Needed: a seal for the sliding end gate of a gel-casting tray, 800 a year. It lies in a groove 3 mm wide in the gate's edge, down one end, along the foot and up the other; the gate's top is 28.5 mm above the tray floor. From the gate's centre line, the groove's bottom is 102.3 mm out at each end, and the guide it seals against is 105 mm out. At its foot the guide meets the floor in a 45° ramp, 3.4 mm high. Along the foot, the groove's bottom rests 3.6 mm above the floor, and the groove's bottom turns each lower corner at 1.6 mm radius. It holds back agarose 16 mm deep at most, as any more runs out through the comb slots in the tray's sides. The agarose is poured at 60 °C, and the seal is washed with dilute bleach. The gate is pushed in by hand, and the seal must not lift it again.

The pressure is tiny: 16 mm of agarose is about 0.16 kPa. What matters is a soft seal that fits a small space. At the ends, groove and gap offer 3 x 2.7 = 8 mm², while a 4 mm cord has a section of 12.6 mm². Solid rubber keeps its volume and could not go in. Closed-cell silicone sponge, about half gas, can, and it stands the heat and the bleach.

A 4 mm round cord is squeezed 4 - 2.7 = 1.3 mm (33%) in the guides, where its grip holds the gate down. Along the foot it is squeezed only 0.4 mm (10%), so the long bottom run pushes up little.

The cord is extruded in one section and cut to about 259 mm. One unbroken length follows the groove round both corners, with a centre-line radius of 3.6 mm, so there is no joint to leak. The ramp at the guide's foot squeezes each bend by 1.3 mm too, where a square corner would leave a gap. The narrow groove pinches it, and silicone adhesive keeps it there.

The model, in OpenSCAD:

```openscad
// Gasket. Sponge cord as it lies in the gate's groove, drawn unsqueezed.
// It lies flat: y is the height above the tray floor, and z = 0 is one face of the 6 mm gate.

$fn = 96;

GEL_W = 200;
SIDE_H = 28.5;
GATE_T = 6;
GUIDE_DEPTH = 5;
GATE_H = SIDE_H;
CORD_D = 4;
CORD_BEND = 3.6;
END_SQUEEZE = 1.3;
FLOOR_SQUEEZE = 0.4;
CORD_X = GEL_W / 2 + GUIDE_DEPTH + END_SQUEEZE - CORD_D / 2;
CORD_Y = CORD_D / 2 - FLOOR_SQUEEZE;
eps = 0.01;

// One upright end of the cord and the bend at its foot.
module cord_end() {
    bend_y = CORD_Y + CORD_BEND;

    translate([CORD_X, bend_y - eps, 0])
        rotate([-90, 0, 0])
            cylinder(d = CORD_D, h = GATE_H - bend_y + eps);

    translate([CORD_X - CORD_BEND, bend_y, 0])
        rotate([0, 0, -90])
            rotate_extrude(angle = 90)
                translate([CORD_BEND, 0])
                    circle(d = CORD_D);
}

// Down one end of the gate, along its lower edge and up the other end.
module gasket() {
    translate([0, 0, GATE_T / 2]) {
        cord_end();
        mirror([1, 0, 0]) cord_end();

        translate([0, CORD_Y, 0])
            rotate([0, 90, 0])
                cylinder(d = CORD_D, h = 2 * (CORD_X - CORD_BEND + eps), center = true);
    }
}

gasket();
```
